- Cushions the end of travel when a nutrunner's spring-loaded drive key is let go with its socket on.
- Energy per blow: about 1.5 J with the spindle level, 1.7 J when it points down.
- It sits on a 7.9 mm steel neck and moves inside a 15 mm steel bore. It must not wedge there when squeezed.
- A 14.5 mm flange presses on one end and a 14 mm hardened washer on the other. The neck is cut to suit the buffer, up to 20 mm long.
- Grease and oil mist, 5 to 40 °C.
- Needed: 1,500 a year.

Grease rules out natural rubber, so this is NBR, at 90 Shore A to take the blow in a small volume. A plain ring cut from extruded tube needs no mould.

Rubber keeps its volume, so the bulge sets the proportions. The ring is 12 mm outside, 8 mm inside and 19 mm long. It should give about 6.6 mm under 1.5 J and 7.0 mm under 1.7 J. Squeezed to 12.0 mm on its neck, it swells to about 13.8 mm on average, or some 14.6 mm in the middle if its ends don't spread. That doesn't fill the 15 mm bore, but the flange's play lets the neck sit 0.25 mm off centre, so the middle may still touch on one side. These are estimates, still to be tested.

A thicker ring, 13 mm outside and 16 mm long, would fail at 1.7 J: squeezed by about 5.6 mm, it swells to 15.0 mm on average and fills the bore. The slimmer ring and the 1 mm washer together take all 20 mm of neck that the brief allows, so the neck's designer is asked for that length.

A shorter ring would fail. At 10 mm long, 1.7 J squeezes it by about 51% and swells it to 15.0 mm on average, so it would jam. The 8 mm hole slips over the 7.9 mm neck by hand, and the flat ends let it go in either way round.

The model, in FreeCAD:

```python
"""Buffer ring."""

import FreeCAD as App
import Part
from FreeCAD import Vector

BUFFER_D, BUFFER_BORE, BUFFER_LENGTH = 12, 8, 19  # 90 Shore A: it gives 7 mm under the 1.7 J of a key that is let go with its socket, pointing down

ring = Part.makeCylinder(BUFFER_D / 2, BUFFER_LENGTH).cut(Part.makeCylinder(BUFFER_BORE / 2, BUFFER_LENGTH))

result = ring
Part.show(result)
```
